A universal joint's fixed yoke has a cheek on each side of a steel block; design the left one, 24 a year. From the joint's centre, with y across and z up, the mounting pad lies at z = −56 and the cheek's inner face 26 mm to the side. The block's face lies 32 mm from the centre and slopes at 25°, down toward +y; the block offers M4 threads at (1, −46), (−23, −36.5), (−22, −50.5), (−42, −50.5) and 5 mm holes at (−12.5, −50.5), (−31, −42.5) for dowels pressed into the cheek. The cheek holds a 28 × 8 mm bearing and a cover with six M3 × 8 screws on a 35 mm circle, 3 mm of them in the cover. The leg leans 30° toward +y, and anywhere from −5° to 55° as the joint swings; its fork swings closely past inside. Loads are 1.75 kN in the cheek's plane or 1.9 kN outward.

The leg pushes down and toward −y, so the cheek spreads that way: one edge upright, the other sloping at 25°, from a 22 mm radius round the bearing to a foot 72 mm wide.

It is milled from C45 flat bar, 9 mm thick. That holds the 8 mm bearing and leaves 1 mm for the cover to reach in. The outward load bends it at the first two screws: 1,900 N × 42 mm on the 48 × 9 mm left beside their heads is about 120 MPa.

Two dowels take the force in the plane. At the 30° lean its line passes nearer to the one at (−31, −42.5), which carries about 1.26 kN, 64 MPa in shear. At either end of the swing, −5° or 55°, the line passes outside both, and the nearer dowel carries about 3 kN, 154 MPa. Their holes go right through, so they can be reamed in line with the bearing's seat. The M4 heads are sunk 4.2 mm.

The free inner edges have a 3.5 mm bevel for the fork to swing past. The foot ends 0.3 mm above the pad, so that only the block stands on it.

CAD program (CadQuery, mm):

```python
"""Seat cheek left, drawn flat: x is the brief's y, y is its z, and z points outward, away from the block. The joint's centre lies on the z axis."""

import math
import cadquery as cq


def sin(degrees):
    return math.sin(math.radians(degrees))


def cos(degrees):
    return math.cos(math.radians(degrees))


def tan(degrees):
    return math.tan(math.radians(degrees))


PITCH = {2.5: 0.45, 3: 0.5, 4: 0.7, 5: 0.8, 6: 1, 8: 1.25, 10: 1.5}  # ISO coarse threads
TAP_DRILL = {2.5: 2.05, 3: 2.5, 4: 3.3, 5: 4.2, 6: 5, 8: 6.8, 10: 8.5}
CLEAR = {2.5: 2.9, 3: 3.4, 4: 4.5, 5: 5.5, 6: 6.6, 8: 9}
COUNTERBORE = {3: 6, 4: 7.5, 5: 9.5, 6: 11}
LEAD_IN = 0.5  # chamfer of seats and spigots
CHEEK_T = 9
CHEEK_SHORT = 0.3  # a cheek ends this far short of its block, so that the yoke stands on the block
CHEEK_EDGE = 0.8
CHEEK_RELIEF = 3.5  # bevel of the free inner edges, by which the cheeks swing past each other
CHEEK_SCREW = 4
CHEEK_SCREW_SINK = 4.2
SEAT_H = 56  # joint centre to the pad
SEAT_R = 22
SEAT_LEAN = 25  # of the sloping edge and the block's face
SEAT_THROAT = 32  # joint centre to the block's face
SEAT_CHEEK_SCREWS = [(1, -46), (-23, -36.5), (-22, -50.5), (-42, -50.5)]  # y and z from the joint centre
SEAT_CHEEK_DOWELS, SEAT_CHEEK_DOWEL = [(-12.5, -50.5), (-31, -42.5)], (5, 16, CHEEK_T)  # diameter, length, depth in the cheek
SEAT_BEARING = (12, 28, 8)  # 7001 angular contact: bore, outside, width
SEAT_COVER = (3, 35, 3, 8)  # thickness, screw circle, screw and its length
COVER_SCREWS = 6


def drill_depth(size, depth):
    return depth + 3 * PITCH[size]


def slant(across, along):
    """(y, z) in a fixed yoke, whose pad lies at -z and whose leg leans toward +y."""
    return -across * cos(SEAT_LEAN) - along * sin(SEAT_LEAN), across * sin(SEAT_LEAN) - along * cos(SEAT_LEAN)


SEAT_TOE = (-(SEAT_R + SEAT_H * sin(SEAT_LEAN)) / cos(SEAT_LEAN), -SEAT_H)


def handed(points, hand):
    return [(hand * y, z) for y, z in points]


def seat_cheek_blank(hand):
    sole = CHEEK_SHORT - SEAT_H
    corners = handed([(SEAT_R, 0), (SEAT_R, sole), (SEAT_TOE[0] + CHEEK_SHORT * tan(SEAT_LEAN), sole), slant(SEAT_R, 0)], hand)
    return (
        cq.Workplane("XY")
        .polyline(corners)
        .threePointArc((0, SEAT_R), corners[0])
        .close()
        .extrude(-CHEEK_T)
    )


def relieved(blank, throat, lean):
    """The bevel follows a cheek's outline, and runs out sideways before the block's face, which lies at throat from the bore."""
    block = (
        cq.Workplane("XY")
        .box(2 * SEAT_H, SEAT_H, CHEEK_T, centered=(True, False, False))
        .translate((0, CHEEK_RELIEF - throat - SEAT_H, -CHEEK_T))
        .rotate((0, 0, 0), (0, 0, 1), -lean)
    )
    return (
        blank.union(block)
        .edges("|Z")
        .filter(lambda e: throat - CHEEK_RELIEF < math.hypot(e.Center().x, e.Center().y) < SEAT_H)
        .fillet(2)
        .faces("<Z")
        .edges()
        .chamfer(CHEEK_RELIEF)
        .intersect(blank)
    )


def cover_tap(cover):
    return cover[3] - cover[0] + 1


def cheek(body, bore, cover, screws, dowels, dowel):
    """The outer face is z = 0."""
    body = body.faces(">Z").edges().chamfer(CHEEK_EDGE)

    # A bore with its lead-in.
    body = cq.Workplane("XY").add(body.val()).pushPoints([(0, 0)]).hole(bore)
    body = (
        body.faces(">Z")
        .edges("%CIRCLE")
        .edges(cq.selectors.RadiusNthSelector(0))
        .chamfer(LEAD_IN)
    )

    tap = cover_tap(cover)
    body = body.polarArray(cover[1] / 2, 0, 360, COVER_SCREWS).hole(cover[2], tap)
    body = body.polarArray(cover[1] / 2, 0, 360, COVER_SCREWS).hole(TAP_DRILL[cover[2]], drill_depth(cover[2], tap))
    body = body.pushPoints(screws).cboreHole(CLEAR[CHEEK_SCREW], COUNTERBORE[CHEEK_SCREW], CHEEK_SCREW_SINK)
    return body.pushPoints(dowels).hole(dowel[0])


hand = 1

result = cheek(
    relieved(seat_cheek_blank(hand), SEAT_THROAT, hand * SEAT_LEAN),
    SEAT_BEARING[1],
    SEAT_COVER,
    handed(SEAT_CHEEK_SCREWS, hand),
    handed(SEAT_CHEEK_DOWELS, hand),
    SEAT_CHEEK_DOWEL,
)
```
